Needed: the clear front of a toy crane's cab, which also carries the front of the roof. 50,000 a year.

- Datum: centre of a 64 x 32 mm block space, at its underside; x across, y to the rear, z up.
- It stands on a block whose front edge is at y = 0, and overhangs it by 16 mm.
- That block has studs 9.48 mm across and 4 mm high at y = 8. Grip those at x ±24; those at x ±8 stay uncovered.
- On top, at z = 32, a plate needs studs at (±24, 8), and the roof needs four at y = −8, x ±8 and ±24.
- Front studs of other blocks should also fit underneath at y = −8.
- Roof and sensor head weigh at most 50 g, and children press them on.
- Neighbours keep 0.2 mm apart.

One piece has to be window, bracket and block at once. Smoked PC is clear and tough, and is moulded in a polished cavity.

The cabin is hollow and open at the rear, so a single slide forms it. Its walls are about 1.5 mm thick, and the front corners have a radius of 7.6 mm.

The rear half keeps only a strip 16 mm wide at each side, hollow like the cabin, with a socket below and a stud above. The 32 mm between them is open over the full height, which leaves the two middle studs free. The front half has four sockets for other models.

The sockets are 4.7 mm deep for 4 mm studs, and the cabin's floor starts at 6.2 mm, which leaves 1.5 mm between. The six top studs have blind bores, so the cabin's roof stays closed.

CAD program (CadQuery, mm):

```python
"""Windscreen."""

from math import radians, tan
import cadquery as cq

PITCH = 16  # stud pitch of large building blocks
GAP = 0.2  # between neighbouring blocks
CORNER = 7.6
DRAFT, CORE_DRAFT = 0.6, 1  # degrees
WALL = 1.4
ROOF = 1.5
RIB = 1.1
INSIDE_R, ROOT_R = 0.7, 0.35  # inside corners between walls, and at the roots of tubes and ribs
STUD_D = 9.48  # 0.08 more than the ribs and tubes leave it
STUD_H = 4
STUD_BORE = 7
STUD_ROOM = 4.7  # least depth of an underside
GRIP_D = 9.4  # what ribs and tubes leave for a stud
TUBE_D = PITCH - GRIP_D
TUBE_BORE = 4.4
LEAD = 0.3  # edges at an underside's mouth, below this height, stay sharp
SCREEN_H = 32
SCREEN_WALL = 1.5
SCREEN_FLOOR = 6.2
SLOPE = tan(radians(DRAFT))


def drafted(outline, height, lean=DRAFT):
    """The outline at z = 0, drawn up and narrowing on the way."""
    return cq.Workplane("XY").placeSketch(outline).extrude(height, taper=lean)


def rod(d, z0, z1, lean=DRAFT):
    """Diameter d at z0, narrowing toward z1; it widens if lean is negative."""
    height = abs(z1 - z0)
    cone = cq.Solid.makeCone(
        d / 2, d / 2 - height * tan(radians(lean)), height, cq.Vector(0, 0, z0), cq.Vector(0, 0, z1 - z0)
    )
    return cq.Workplane(obj=cone)


def stud_places(nx, ny):
    return [((i - (nx - 1) / 2) * PITCH, (j - (ny - 1) / 2) * PITCH) for i in range(nx) for j in range(ny)]


def grip_rib(w, l, depth):
    """A rib that hangs from a ceiling at this depth, w by l at its foot."""
    ceiling = cq.Plane(origin=(0, 0, depth), xDir=(1, 0, 0), normal=(0, 0, -1))
    return (
        cq.Workplane(ceiling)
        .rect(w + 2 * depth * SLOPE, l + 2 * depth * SLOPE)
        .extrude(depth, taper=DRAFT)
    )


def underside(nx, ny, depth, square=()):
    """The room under a block: what its walls, ribs and tubes leave. It may be square at its front (-1) or back (1)."""
    places, reach = stud_places(nx, ny), 5
    x1, y1 = places[-1]
    between = stud_places(nx - 1, ny) + stud_places(nx, ny - 1)
    grip, tie = (GRIP_D + reach) / 2, (TUBE_D + TUBE_BORE) / 4 + reach / 2  # from the wall, ribs reach the studs and tie the tubes between them
    rows = lambda n: [((k - n + 1) * PITCH / 2, tie if k % 2 else grip) for k in range(2 * n - 1)]

    plan = cq.Sketch().rect(nx * PITCH - GAP - 2 * WALL, ny * PITCH - GAP - 2 * WALL)
    for side, end in ((-1, "<Y"), (1, ">Y")):
        plan = plan.reset().vertices(end).fillet(2 * INSIDE_R if side in square else CORNER - WALL)
    room = drafted(plan.reset(), depth).faces(">Z").edges().fillet(INSIDE_R)

    along_x = grip_rib(reach, RIB, depth + 1).val()
    along_y = grip_rib(RIB, reach, depth + 1).val()
    tube = rod(TUBE_D, 0, depth + 1, -DRAFT).cut(rod(TUBE_BORE, 0, depth + 1)).val()
    ribs = cq.Workplane("XY").newObject(
        [along_x.moved(cq.Location((side * (x1 + off), y, 0))) for y, off in rows(ny) for side in (-1, 1)]
        + [along_y.moved(cq.Location((x, side * (y1 + off), 0))) for x, off in rows(nx) for side in (-1, 1)]
        + [tube.moved(cq.Location((x, y, 0))) for x, y in between]
    )

    # roots are the edges that neither the room nor the ribs and tubes had before
    before = cq.Compound.makeCompound(room.edges().vals() + ribs.edges().vals())
    room = room.cut(ribs)
    ceiling = room.faces(">Z").edges().vals()
    roots = [
        e
        for e in room.edges().vals()
        if e.Center().z > LEAD
        and cq.Vertex.makeVertex(*e.positionAt(0.5).toTuple()).distance(before) > 1e-3
    ]
    return room.newObject(ceiling + roots).fillet(ROOT_R)


def screen_plan(half, front, back, r, lean=0):
    """Rounded at the front, and wider by lean on each side at the back."""
    return (
        cq.Sketch()
        .polygon([
            (half + lean, back),
            (-half - lean, back),
            (-half, front),
            (half, front),
            (half + lean, back),
        ])
        .vertices("<Y")
        .fillet(r)
        .reset()
    )


SCREEN_STUDS = [(x, y) for x, y in stud_places(4, 2) if y < 0 or abs(x) > PITCH]

half, deep = 2 * PITCH - GAP / 2, PITCH - GAP / 2
lean, top = 2 * PITCH * SLOPE, SCREEN_H - ROOF

cabin = drafted(
    screen_plan(half - SCREEN_WALL - lean / 2, SCREEN_WALL - deep, PITCH + 1, CORNER - SCREEN_WALL, lean), SCREEN_H
)
cabin = cabin.intersect(
    cq.Workplane("YZ")
    .polyline([
        (-PITCH, SCREEN_FLOOR + lean),
        (PITCH, SCREEN_FLOOR),
        (PITCH, top),
        (-PITCH, top - lean),
    ])
    .close()
    .extrude(half, both=True)
)
cabin = cabin.faces("<Z or >Z").edges("not >Y").fillet(INSIDE_R)

part = (
    drafted(screen_plan(half, -deep, deep, CORNER), SCREEN_H)
    .cut(cabin)
    .cut(drafted(screen_plan(PITCH, -GAP / 2, PITCH, 1, lean / 2), SCREEN_H, 0))
    .cut(underside(4, 1, STUD_ROOM, square=(1,)).translate((0, -PITCH / 2, 0)))
)
back_room = underside(1, 1, STUD_ROOM, square=(-1, 1))
for x, y in SCREEN_STUDS:
    if y > 0:
        part = part.cut(back_room.translate((x, y, 0)))

# Hollow studs; their blind bores have a rounded floor
stud = rod(STUD_D, 0, STUD_H, CORE_DRAFT).edges(">Z").fillet(0.4).val()
stud_bore = rod(STUD_BORE, STUD_H, 0, CORE_DRAFT).edges("<Z").fillet(ROOT_R).val()
on_top = cq.Workplane("XY", origin=(0, 0, SCREEN_H)).pushPoints(SCREEN_STUDS)
part = part.union(on_top.eachpoint(lambda loc: stud.moved(loc)))
part = part.cut(on_top.eachpoint(lambda loc: stud_bore.moved(loc)))

result = part
```
